- Closes the front of a spring-applied holding brake, is one of its two rubbing faces, and centres the brake on a motor's rear cover.
- Datum: the cover's rear face z = 0, shaft axis, z rearward.
- Cover: 26 mm bore.
- Brake body behind it: 60 mm across.
- Three M4 screws on a 52 mm circle at 0°, 120° and 240° run through to the cover.
- Three 3 mm guide pins on a 50 mm circle, 16° on from the screws, pass through into the cover.
- Three countersunk M3 screws on the same circle, 74° on, hold the brake shut; their 6.72 mm heads must not stand out at z = 0.
- Friction disc: 3.5 mm thick, rubbing between 30 and 43.5 mm. It runs on a hub, 19.3 mm across corners, that ends at z = 8.8; at least 1.5 mm of hub must be left past the disc.
- 177 N, up to 1.15 N m on this face.
- Quantity: 5,000 a year.

The disc and hub allow a thickness of 3.8 mm at most; I take 3.5. A countersink of 6.9 mm sinks the screw heads 0.09 mm below the face and leaves 1.75 mm of full hole under them.

It is turned from C45 bar, drilled and countersunk in a jig, then blackened. Steel gives the lining a hard, flat face, and turning makes that face and the centring spigot in two settings.

The spigot is 25.96 mm across and 2.5 mm long. The 21 mm bore clears the hub's corners by 0.87 mm a side. The screws' 4.3 mm holes leave the centring to the spigot; the pins' 3.1 mm holes place the body on the flange to 0.05 mm. All holes stay at least 1.4 mm outside the rubbing ring, so no edge cuts the lining.

CAD program (CadQuery, mm):

```python
"""Brake flange."""

from math import cos, radians, sin
import cadquery as cq

CHAMFER, LEAD_IN = 0.5, 0.3     # on the spigot's end; on the pin holes
SMALL_CLEAR = 3.4
BRAKE_D = 60
BRAKE_FLANGE_T = 3.5
BRAKE_SCREW_CIRCLE = 52
BRAKE_SCREW_CLEAR = 4.3
BRAKE_EDGE = 0.3
BRAKE_SPIGOT_D, BRAKE_SPIGOT_PLAY, BRAKE_SPIGOT_L, BRAKE_FLANGE_BORE = 26, 0.04, 2.5, 21
GUIDE_CIRCLE = 50
GUIDE_ANGLE = 16
GUIDE_FREE = 3.1
CLOSING_ANGLE = 74
COUNTERSINK_D = 6.9


def polar(angle, out, side=0):
    """The point that lies 'out' along a ray and 'side' to its left."""
    a = radians(angle)
    return out * cos(a) - side * sin(a), out * sin(a) + side * cos(a)


BRAKE_SCREWS = [polar(120 * k, BRAKE_SCREW_CIRCLE / 2) for k in range(3)]
GUIDES = [polar(120 * k + GUIDE_ANGLE, GUIDE_CIRCLE / 2) for k in range(3)]
CLOSING_SCREWS = [polar(120 * k + CLOSING_ANGLE, GUIDE_CIRCLE / 2) for k in range(3)]


def brake_flange_profile():
    r, spigot, bore, c = BRAKE_D / 2, (BRAKE_SPIGOT_D - BRAKE_SPIGOT_PLAY) / 2, BRAKE_FLANGE_BORE / 2, BRAKE_EDGE
    return [(bore, -BRAKE_SPIGOT_L), (spigot - CHAMFER, -BRAKE_SPIGOT_L), (spigot, CHAMFER - BRAKE_SPIGOT_L), (spigot, 0), (r - c, 0), (r, c),
            (r, BRAKE_FLANGE_T - c), (r - c, BRAKE_FLANGE_T), (bore, BRAKE_FLANGE_T)]


top = cq.Workplane("XY", origin=(0, 0, BRAKE_FLANGE_T))
underside = cq.Workplane(cq.Plane(origin=(0, 0, 0), xDir=(1, 0, 0), normal=(0, 0, -1)))     # its y runs along -y

flange = (
    cq.Workplane("XZ")
    .polyline(brake_flange_profile())
    .close()
    .revolve(360, (0, 0), (0, 1))
    .copyWorkplane(top)
    .pushPoints(BRAKE_SCREWS)
    .hole(BRAKE_SCREW_CLEAR)
    .copyWorkplane(top)
    .pushPoints(GUIDES)
    .cskHole(GUIDE_FREE, GUIDE_FREE + 2 * LEAD_IN, 90)
    .copyWorkplane(underside)
    .pushPoints([(x, -y) for x, y in CLOSING_SCREWS])
    .cskHole(SMALL_CLEAR, COUNTERSINK_D, 90)
)

result = flange
```
